A robot's spring balancer rocks through about 38° between two fixed uprights. One of these parts on each side forms its hinge; 80 are needed a year.

All distances are from the balancer's middle plane, outward.
- Upright: 150 to 180 mm, with a 62 mm bore and four M10 threads on an 88 mm circle.
- Bronze bush in the balancer's wall: 124.9 to 142.9 mm, 50 mm bore.
- Inside 124 mm a piston slides, which must not be touched.
- Radial load: 11.5 kN on each side.
- The balancer needs 1.5 mm of end float on each side.
- It must go in from outside with the balancer in place, and be greased there with an M8 nipple.

The hinge must go in from outside, so it is a stepped pin with a flange, turned from 42CrMo4, a hard enough partner for bronze.

From the inside out: a 49.94 mm journal runs in the bush, a 61.94 mm seat fills the upright's bore, and a 112 x 12 mm flange takes four M10 screws. The journal starts at 126.5 mm, 2.5 mm clear of the piston's bore, or 1 mm when the balancer has floated toward it. It reaches 16.4 mm into the bush. When the balancer has floated 1.5 mm away, and less the lead-ins of pin (0.8 mm) and bush (0.5 mm), 13.6 mm bears, at 11,500 / (50 x 13.6) = 17 MPa. Bending is slight, since the load acts only 10 mm from the shoulder.

That shoulder lies at 144.4 mm, 1.5 mm outside the bush, and so sets the end float.

A 6.8 mm hole runs in from the flange, tapped M8 for the nipple. A 4 mm cross hole brings the grease out at 135 mm, in the middle of the bearing length.

The part in CadQuery (millimetres):

```python
"""Balancer pivot. Z = 0 is the upright's outer face, 180 mm from the balancer's middle plane, and Z points outward."""

import cadquery as cq

HORN_IN = 150
HORN_T = 30
PIVOT_D = 50
PIVOT_SEAT = 62
CLEAR = {3: 3.4, 4: 4.5, 5: 5.5, 6: 6.6, 8: 9, 10: 11, 12: 13.5, 16: 17.5, 20: 22, 24: 26}
SLIP = 0.06

BUSH_SEAT = 136.9
END_FLOAT = 1.5
HORN_OUT = HORN_IN + HORN_T

start = 126.5 - HORN_OUT
shoulder = BUSH_SEAT + 6 + END_FLOAT - HORN_OUT
edge = 0.8
r_pivot = (PIVOT_D - SLIP) / 2
r_seat = (PIVOT_SEAT - SLIP) / 2
r_flange = 112 / 2

# the turned piece, with a lead-in at each outer corner
outer = [
    (0, start),
    (r_pivot - edge, start),
    (r_pivot, start + edge),
    (r_pivot, shoulder),
    (r_seat - edge, shoulder),
    (r_seat, shoulder + edge),
    (r_seat, 0),
    (r_flange - edge, 0),
    (r_flange, edge),
    (r_flange, 12 - edge),
    (r_flange - edge, 12),
    (0, 12),
]
piece = cq.Workplane("XZ").polyline(outer).close().revolve(360, (0, 0), (0, 1))

# flange bolts
piece = piece.faces(">Z").workplane(origin=(0, 0, 12)).polarArray(88 / 2, 45, 360, 4).hole(CLEAR[10])

# the grease way to its bush
drill = (
    cq.Workplane("XZ")
    .polyline([(0, 12), (6.8 / 2, 12), (6.8 / 2, 12 - 59), (0, 12 - 59 - 0.3 * 6.8)])
    .close()
    .revolve(360, (0, 0), (0, 1))
)
tap = (
    cq.Workplane("XZ")
    .polyline([(0, 12), (8 / 2, 12), (8 / 2, 12 - 14), (0, 12 - 14 - 0.3 * 8)])
    .close()
    .revolve(360, (0, 0), (0, 1))
)
cross = cq.Workplane("YZ").center(0, -45).circle(4 / 2).extrude(PIVOT_D / 2)

result = piece.cut(drill).cut(cross).cut(tap)
```
